At the elbow of a palletizing robot, four lines of up to 11 mm leave a conduit and turn through a right angle into a hollow pin. They need a cover against knocks and falling brick dust. Measure from the elbow axis and the arm's machined face. The face is a ring, 348 mm inside and 388 mm outside, with four M6 threads on a 366 mm circle, at 45° to the arm's length. The conduit is 42 mm thick and comes along the arm, its centre 22 mm outside the face; it ends 150 mm short of the axis. The pin's mouth lies 29 mm inside the face, and the lines stand out up to 34 mm from the face as they bend. The yearly need is 400.

The cover carries no load, but it has to be deep, round and hard to dent. At 400 a year a sand casting in A356 gives that shape without a moulding tool, and little besides the joint face needs milling.

A 9 mm flange, 386 mm across, matches the arm's face. Four spot faces leave 7 mm under the screw heads. A dome with a 6 mm wall rises to 52 mm above that face, which leaves 46 mm inside: 12 mm more than the bending lines need. Its flanks slope by 40°, so it leaves the sand easily and has no steep edge to catch on.

The conduit enters through a tunnel that is open at the rim. Its top comes to 43 mm, under a roof at 45 mm, and there are about 6 mm free on each side. That gap isn't sealed, so some dust will get in. The screws are reached from outside, so the lines can be inspected without touching the pin.

CAD program (CadQuery, mm):

```python
"""Elbow cover."""

import math
import cadquery as cq

DRAFT = 1.5
POCKET_DRAFT = 2
STOCK = 4
COVER_DOME, COVER_WALL = 52, 6


def boss(d, z0, z1, edge, draft=DRAFT):
    """A round boss with draft, which rises from z0 to z1."""
    r = d / 2
    body = cq.Solid.makeCone(r, r - (z1 - z0) * math.tan(math.radians(draft)), z1 - z0, cq.Vector(0, 0, z0))
    return cq.Workplane(obj=body).faces(">Z").edges().fillet(edge)


def oblong(x0, y0, x1, y1, r, z0, z1, edge, draft=DRAFT):
    """An oblong body with draft, which rises from z0 to z1."""
    inset = (z1 - z0) * math.tan(math.radians(draft))
    foot = cq.Sketch().rect(x1 - x0, y1 - y0).vertices().fillet(r)
    head = cq.Sketch().rect(x1 - x0 - 2 * inset, y1 - y0 - 2 * inset).vertices().fillet(r - inset)
    return (
        cq.Workplane("XY", origin=((x0 + x1) / 2, (y0 + y1) / 2, z0))
        .placeSketch(foot, head.moved(cq.Location(cq.Vector(0, 0, z1 - z0))))
        .loft(ruled=True)
        .faces(">Z").edges().fillet(edge)
    )


casting = (
    boss(386, -STOCK, 9, 2)
    .union(boss(2 * 172, 0, COVER_DOME, 30, draft=40))
    .union(oblong(-190, -34, -60, 34, 16, 0, COVER_DOME - 2, 12))
)

room = (
    boss(2 * 167, -STOCK, COVER_DOME - COVER_WALL, 24, draft=40)
    .union(oblong(-230, -28, -50, 28, 12, -STOCK, COVER_DOME - COVER_WALL - 1, 6, draft=POCKET_DRAFT))
)

# joint face
cover = casting.cut(room).cut(cq.Workplane("XY").circle(200).extrude(-(STOCK + 1)))

# screw holes, with spot faces
result = (
    cover.copyWorkplane(cq.Workplane("XY", origin=(0, 0, 9)))
    .polarArray(366 / 2, 45, 360, 4)
    .cboreHole(6.6, 14, 2)
)
```
